When a gantry cutter overruns its track, this piece at the end of the rail holds the rubber buffer that stops it, with an estimated 10 kN on the buffer's axis, 205 mm above the floor and in line with the rail. The rail's end face is flush with the edge of its 20 mm sole plate, its top is 125 mm above the floor, and it has two M10 threads 108 mm up, 13 mm either side of centre; the buffer is 40 mm across with an M8 stud 23 mm long. As the buffer gives, by up to 18 mm, a switch on the truck moves past on one side, 26 mm from centre between heights of 145 and 215 mm, with a roller 31 mm from centre that hangs down to 117 mm. Make 240 a year.

The buffer pushes 97 mm above the screws, so the stop works as a lever that bears on the sole plate's edge. I run it down to 2 mm above the floor, which gives it a long heel. The two screws then share 10 × 203/106 = 19 kN.

The weakest section is through the screw holes: 970 N m on about 47 mm of net width. At 25 mm thick that is some 200 MPa, below S235's 225 MPa yield at this thickness but close enough to deserve a test.

The foot is 70 mm wide. Above the screws the plate narrows to 46 mm, which leaves 3 mm beside the switch, and the sloping shoulders clear its roller. Radii of 20 mm ease the change of width. The outline is laser-cut, then drilled and tapped through for the buffer's stud.

The part in CadQuery (millimetres):

```python
"""End stop."""

import cadquery as cq

CLEARANCE = {3: 3.4, 4: 4.5, 5: 5.5, 6: 6.6, 8: 9, 10: 11, 12: 13.5, 16: 17.5}
STOP_T, STOP_WIDTH, STOP_ZS, STOP_NECK = 25, 70, (2, 230), (46, 130)  # it reaches down over the sole plate's edge, and narrows above its screws, so that the home switch and its plunger pass as the buffer gives
STOP_SCREW_Z = 108
STOP_SCREWS = [(-13, STOP_SCREW_Z), (13, STOP_SCREW_Z)]  # M10
STOP_BUFFER = (0, 205)  # M8


def mirrored(half):
    """A whole outline from its right half, listed from the bottom up."""
    return [*half, *((-u, v) for u, v in reversed(half))]


def make_end_stop():
    half = [
        (STOP_WIDTH / 2, STOP_ZS[0]),
        (STOP_WIDTH / 2, STOP_SCREW_Z),
        (STOP_NECK[0] / 2, STOP_NECK[1]),
        (STOP_NECK[0] / 2, STOP_ZS[1]),
    ]
    return (
        cq.Workplane("YZ")
        .polyline(mirrored(half))
        .close()
        .extrude(-STOP_T)
        .edges("|X and (not (<Z or >Z))")
        .fillet(20)
        .edges("|X and (<Z or >Z)")
        .fillet(6)
        # Clearance holes
        .pushPoints(STOP_SCREWS)
        .hole(CLEARANCE[10])
        # Tapped hole at the thread's outside diameter
        .pushPoints([STOP_BUFFER])
        .hole(8)
    )


result = make_end_stop()
```
